Two ring magnets on a servo motor's shaft tell its amplifier speed and rotor position. This hub carries them. Distances run back from its front end, which stops on a shaft shoulder.
- Shaft 14.97 mm, 56 long, with a flat on top at 44.5 for an M4 set screw.
- Speed ring 39 x 31 x 10, poles on its rim, from 6 to 16. Its bore has a flat 14.5 mm from the axis.
- Steel disc, bore 27.2, 1 thick, at 25.
- Position ring 39 x 27 x 6, from 26 to 32, with a flat 12.5 mm from the axis.
- Both flats must line up with the set screw; all three pieces are glued on from behind.
- A circuit board with a 28 mm hole surrounds the hub from 33 to 35.
- 2,000 rpm; 3,000 a year.

The speed ring's flux has to close behind its poles, so the hub is steel; free-cutting 11SMnPb30 turns and reams cleanly.

Its outside falls in steps toward the rear, because everything slides on from there. A 35 mm flange, 6 mm long, stops the first ring. A 30.9 mm seat follows, then a step at 25 mm that stops the disc, a 26.9 mm seat for the second ring, and a 26 mm tail that passes the board with 1 mm all round.

Two flats, milled 14.45 and 12.45 mm from the axis, leave 0.05 mm for glue under the rings' own flats. Cut in one setting with the set screw's hole, they line up both rings with each other and with the shaft.

The hub is 49 mm long, so the set screw comes out behind the board, where a key reaches it. It has nearly 5 mm of thread there.

The model, in CadQuery:

```python
"""Tacho hub, built about Z: front end at z = 0, rear toward -Z, top toward +Y.

HUB_X and FLAT_X are places along the shaft, counted from the motor's mounting face.
"""

import cadquery as cq

LEAD = 0.5  # lead-in chamfer
GLUE = 0.05
HUB_SEAT_D = 15
HUB_X = -274
FLAT_X = -318.5
HUB_FLAT = 1
TACHO_RING_BORE = 31
SENSOR_RING_BORE = 27
SHIELD_DISC_T = 1
HUB_FLANGE_D, HUB_FLANGE_L, HUB_STEP_L, HUB_TAIL_L, HUB_TAIL_D, HUB_L, HUB_BORE_LEAD = 35, 6, 25, 33, 26, 49, 0.8


def half_section(points):
    """Corners (radius, z) of a round piece, to revolve about Z."""
    return cq.Workplane("XZ").polyline(points).close()


HUB_OUTSIDE = [(HUB_TAIL_D / 2 - LEAD, -HUB_L), (HUB_TAIL_D / 2, LEAD - HUB_L), (HUB_TAIL_D / 2, -HUB_TAIL_L), (SENSOR_RING_BORE / 2 - GLUE, 0.8 - HUB_TAIL_L), (SENSOR_RING_BORE / 2 - GLUE, -HUB_STEP_L),
               (TACHO_RING_BORE / 2 - LEAD, -HUB_STEP_L), (TACHO_RING_BORE / 2 - GLUE, LEAD - HUB_STEP_L), (TACHO_RING_BORE / 2 - GLUE, -HUB_FLANGE_L), (HUB_FLANGE_D / 2 - 0.3, -HUB_FLANGE_L),
               (HUB_FLANGE_D / 2, 0.3 - HUB_FLANGE_L), (HUB_FLANGE_D / 2, -LEAD), (HUB_FLANGE_D / 2 - LEAD, 0)]
HUB_FLATS = [(TACHO_RING_BORE / 2 - HUB_FLAT - GLUE, -HUB_FLANGE_L), (SENSOR_RING_BORE / 2 - HUB_FLAT - GLUE, -HUB_STEP_L - SHIELD_DISC_T / 2)]  # height, and the z at which each ends

hub = half_section([*HUB_OUTSIDE, (HUB_SEAT_D / 2 + HUB_BORE_LEAD, 0), (HUB_SEAT_D / 2, -HUB_BORE_LEAD), (HUB_SEAT_D / 2, -HUB_L)]).revolve(360, (0, 0), (0, 1))
for height, end in HUB_FLATS:
    hub = hub.cut(cq.Workplane("XY", origin=(0, height + HUB_FLAT, end)).rect(HUB_FLANGE_D, 2 * HUB_FLAT).extrude(-HUB_L))
hub = hub.cut(cq.Workplane("XZ", origin=(0, 0, FLAT_X - HUB_X)).circle(4 / 2).extrude(-HUB_TAIL_D))

result = hub
```
